A toy robot's arm has to stay where the child leaves it. Its journal passes through the body's side wall, and a wave washer inside gives the friction. This part holds the washer and keeps the arm on. Distances are from the wall's inner face.
- Journal: 8 mm in diameter, ends at 2.2 mm, with two flats 6.2 mm apart on the part that stands inside. It has a pilot hole for a 2.6 mm tapping screw.
- Wave washer: 8.4 x 16 mm, gives 25 N when squeezed to 0.6 mm.
- The arm turns by 90 degrees, again and again. The screw must not work loose.
- 120,000 a year, two per toy.

The washer must be squeezed to 0.6 mm, and that should not depend on how hard someone turns the screw. The cap therefore seats on the journal's end. Its recess is 1.6 mm deep, and 2.2 - 1.6 leaves the 0.6 mm gap.

The recess copies the journal's two flats with a little play. The cap turns with the arm, so the washer never twists the screw's head. The screw passes a 2.9 mm hole in a 1.8 mm floor.

At 18 mm across, the cap covers the whole 16 mm washer. It is 3.4 mm thick. Acetal slides well on the steel washer and keeps its shape under a lasting 25 N. A plain two-part mould makes it, and the same cap fits both shoulders.

The model, in build123d:

```python
"""Shoulder cap. It presses the wave washer against the body's side wall.

z = 0 is the face under the screw's head, 4 mm from the wall's inner face; z runs towards the wall.
"""

from math import atan2, cos, degrees, radians, sin, tan
from build123d import *

WALL = 1.8
DRAFT = 1
SEAT = 0.1  # the recess's play on the journal: on the diameter, and at each flat
CLEAR = 2.9
ARM_JOURNAL = 8
JOURNAL_FLATS = 6.2
CAP_D = 18
CAP_T = 3.4
TOP = Plane.XY


def rect(u0, u1, v0, v1, r=0):
    return [(u0, v0, r), (u1, v0, r), (u1, v1, r), (u0, v1, r)]


def shifted(points, by, closed=False):
    """The line that runs alongside, so far to the left."""
    count, result = len(points), []
    for i, p in enumerate(points):
        before = points[i - 1] if i or closed else None
        after = points[(i + 1) % count] if i < count - 1 or closed else None
        ways = [atan2(b[1] - a[1], b[0] - a[0]) for a, b in ((before, p), (p, after)) if a and b]
        bend = atan2(sin(ways[-1] - ways[0]), cos(ways[-1] - ways[0]))
        reach, way = by / cos(bend / 2), ways[0] + bend / 2
        radius = max(p[2] - (by if bend > 0 else -by), 0.5) if len(p) > 2 and p[2] else 0
        result.append((p[0] - reach * sin(way), p[1] + reach * cos(way), radius))
    return result


def sketch(plane, outline, inset=0):
    with BuildSketch(plane) as drawn:
        if isinstance(outline, tuple):
            with Locations(outline[:2]):
                Circle(outline[2] / 2 - inset)
        else:
            area = sum(a[0] * b[1] - b[0] * a[1] for a, b in zip(outline, outline[1:] + outline[:1]))
            corners = shifted(outline if area > 0 else outline[::-1], inset, closed=True)
            Polygon(*[c[:2] for c in corners], align=None)
            for u, v, radius in corners:
                if radius:
                    fillet(drawn.vertices().sort_by_distance((u, v, 0))[0], radius)
    return drawn.sketch


def drafted(plane, start, end, outline, taper, inset):
    way = plane.z_dir * (1 if end > start else -1)
    solid = extrude(sketch(plane.offset(start), outline, inset), abs(end - start), dir=way, mode=Mode.PRIVATE).solid()
    sides = [f for f in solid.faces() if abs(f.normal_at().dot(way)) < 0.5]
    return solid.draft(sides, Plane(plane.offset(start).origin, z_dir=way), taper) if taper else solid


def pad(plane, start, end, *outlines, taper=DRAFT, inset=0, edge=None, mode=Mode.ADD):
    """Extrudes outlines from start to end, narrowing by the draft; edge = (height, width) bevels the far end."""
    knee = end - edge[0] * (1 if end > start else -1) if edge else end
    solids = []
    for outline in outlines:
        solid = drafted(plane, start, knee, outline, taper, inset)
        if edge:
            solid = solid.fuse(drafted(plane, knee, end, outline, degrees(atan2(edge[1], edge[0])), inset + abs(knee - start) * tan(radians(taper))))
        solids.append(solid)
    add(solids, mode=mode)


def pocket(plane, start, end, *outlines, **how):
    pad(plane, start, end, *outlines, mode=Mode.SUBTRACT, **how)


def holes(plane, start, end, diameter, *spots):
    pocket(plane, start, end, *[(*s, diameter) for s in spots], taper=0)


with BuildPart() as piece:
    pad(TOP, 0, CAP_T, (0, 0, CAP_D), taper=0)
    with BuildPart(mode=Mode.SUBTRACT):
        pad(TOP, WALL, CAP_T, (0, 0, ARM_JOURNAL + SEAT), taper=0)
        with BuildPart(mode=Mode.INTERSECT):
            pad(TOP, WALL, CAP_T, rect(-JOURNAL_FLATS / 2, JOURNAL_FLATS / 2, -CAP_D, CAP_D), inset=-SEAT, taper=0)
    holes(TOP, 0, WALL, CLEAR, (0, 0))

result = piece.part
```
